Please design the rear wall of a box column, two per machine, 24 a year. One column stands left and one right, as mirror images. Heights are from the floor; sideways distances are from the column's centreline, positive away from the machine's middle.

The column is 625 mm wide and 450 deep outside. Its foot ends at 207 mm and the top beam begins at 1770. The side walls stand between front and rear wall. Inside, two level ribs of 9.5 mm plate are welded to this wall from -305 to 130, with their tops at heights 750 and 1430. On the outside this wall carries:

- a table tie, by two M8 screws at -187.5, heights 715 and 755;
- a valve bank, by two M6 screws at ±75, height 1560.

Hoses and cables pass through a 50 mm grommet at 200, height 1560, and through a rubber-trimmed opening of 150 x 180 mm, corner radius 30, at 182.5, height 520. The column is pulled upward with 10.5 kN. There is no access for nuts inside.

Stress hardly matters here: 10.5 kN over the whole column section is below 1 MPa. The threads set the thickness. In 7.94 mm S235 plate an M8 screw holds about six turns, so the tie and the valve bank need no nuts inside.

The plate is 625 mm wide and 1563 high and covers the edges of both side walls, so the corner seams are welded from outside. The edge of the upper tie hole lies only 1 mm above the lower rib, so that rib is welded to this wall from below only: a fillet on top would run into the thread.

Left and right columns mirror each other, but a flat plate with through holes can simply be turned over. One part serves both, provided neither face is special. All holes go right through, and the long upright edges are broken by 0.5 mm on both faces, since either may end up outside. Laser cutting makes the outline and openings; the screw holes are then drilled and tapped.

The part in build123d (millimetres):

```python
"""Column back, lying flat: x is the sideways distance from the column's centreline, y the height above the floor."""

from build123d import *

T8 = 7.94
T19 = 19.05
EDGE_BREAK = 0.5  # is ground off the cut edges that hands and hoses meet, on pieces too large to tumble
UP = (0, 0, 1)
DOWN = (0, 0, -1)


def grid(dx, dy, x=0, y=0):
    """The corners of a rectangle of holes; a pair if dx or dy is 0."""
    return [(x + i, y + j) for i in ((-dx / 2, dx / 2) if dx else (0,)) for j in ((-dy / 2, dy / 2) if dy else (0,))]


BASE_TUBE = (100, 150, 4)
BASE_TOP = T19 + BASE_TUBE[1]
PORTAL_Y = 2430
COLUMN_W = 625
COLUMN_Z = BASE_TOP + 2 * T19
WALL = T8
COLUMN_Y = PORTAL_Y - COLUMN_W / 2
BEAM_Z = 1770
DUCT_Y = 2300
TRUNK_Z, TRUNK_WINDOW = 520, (150, 180, 30)  # the trimmed opening: height of its middle; width, height and corner radius
TUBE = (70, 70, 2.5)
TABLE_TOP = 770
TABLE_Y = 1715
TIE_Z = TABLE_TOP - TUBE[0] / 2
TIE_BOLTS = (295, 180)
VALVE_SCREWS = grid(150, 0)
COLUMN_VALVE_Z = 1560
VALVE_HOLE = 50
VALVE_HOLE_Y = 200


def plate(outline, t, holes=(), windows=(), slots=()):
    """A flat piece on z = 0. outline: a size about the origin, or its corners; holes: (d, places); windows: (x, y, w, h, r); slots: (length, width, angle, places)."""
    with BuildPart() as flat:
        with BuildSketch():
            if isinstance(outline, list):
                Polygon(*outline, align=None)
            elif len(outline) == 3:
                RectangleRounded(*outline)
            else:
                Rectangle(*outline)
            for d, spots in holes:
                with Locations(spots):
                    Circle(d / 2, mode=Mode.SUBTRACT)
            for x, y, w, h, r in windows:
                with Locations((x, y)):
                    RectangleRounded(w, h, r, mode=Mode.SUBTRACT)
            for length, width, angle, spots in slots:
                with Locations(spots):
                    SlotOverall(length, width, rotation=angle, mode=Mode.SUBTRACT)
        extrude(amount=t, dir=UP)
    return flat.part


def corners(x0, x1, y0, y1):
    return [(x0, y0), (x1, y0), (x1, y1), (x0, y1)]


def break_edges(edges):
    chamfer(edges, EDGE_BREAK)


def dressed(flat, sides=(UP, DOWN), windows=()):
    """A plate with its outline's edges broken on the sides named, and those of windows on both."""
    with BuildPart() as piece:
        add(flat)
        for side in sides:
            break_edges(piece.faces().sort_by(Axis((0, 0, 0), side))[-1].outer_wire().edges())
        for x, y, w, h, _ in windows:
            break_edges(piece.edges().filter_by(Plane.XY).filter_by_position(Axis.X, x - w / 2 - 1, x + w / 2 + 1).filter_by_position(Axis.Y, y - h / 2 - 1, y + h / 2 + 1))
    return piece.part


def tie_holes(outward):
    return grid(0, 40, outward * (TABLE_Y + TUBE[0] / 2 + TIE_BOLTS[1] - COLUMN_Y), TIE_Z)


holes = [(8, tie_holes(1)), (6, [(x, COLUMN_VALVE_Z) for x, _ in VALVE_SCREWS]), (VALVE_HOLE, [(VALVE_HOLE_Y, COLUMN_VALVE_Z)])]
windows = [(DUCT_Y - COLUMN_Y, TRUNK_Z, *TRUNK_WINDOW)]
bare = ()
either_way = True

with BuildPart() as piece:
    add(plate(corners(-COLUMN_W / 2, COLUMN_W / 2, COLUMN_Z, BEAM_Z), WALL, holes, [*windows, *bare]))
    uprights = piece.edges().group_by(SortBy.LENGTH)[-1]
    break_edges(uprights if either_way else uprights.group_by(Axis.Z)[-1])

result = dressed(piece.part, (), bare)
```
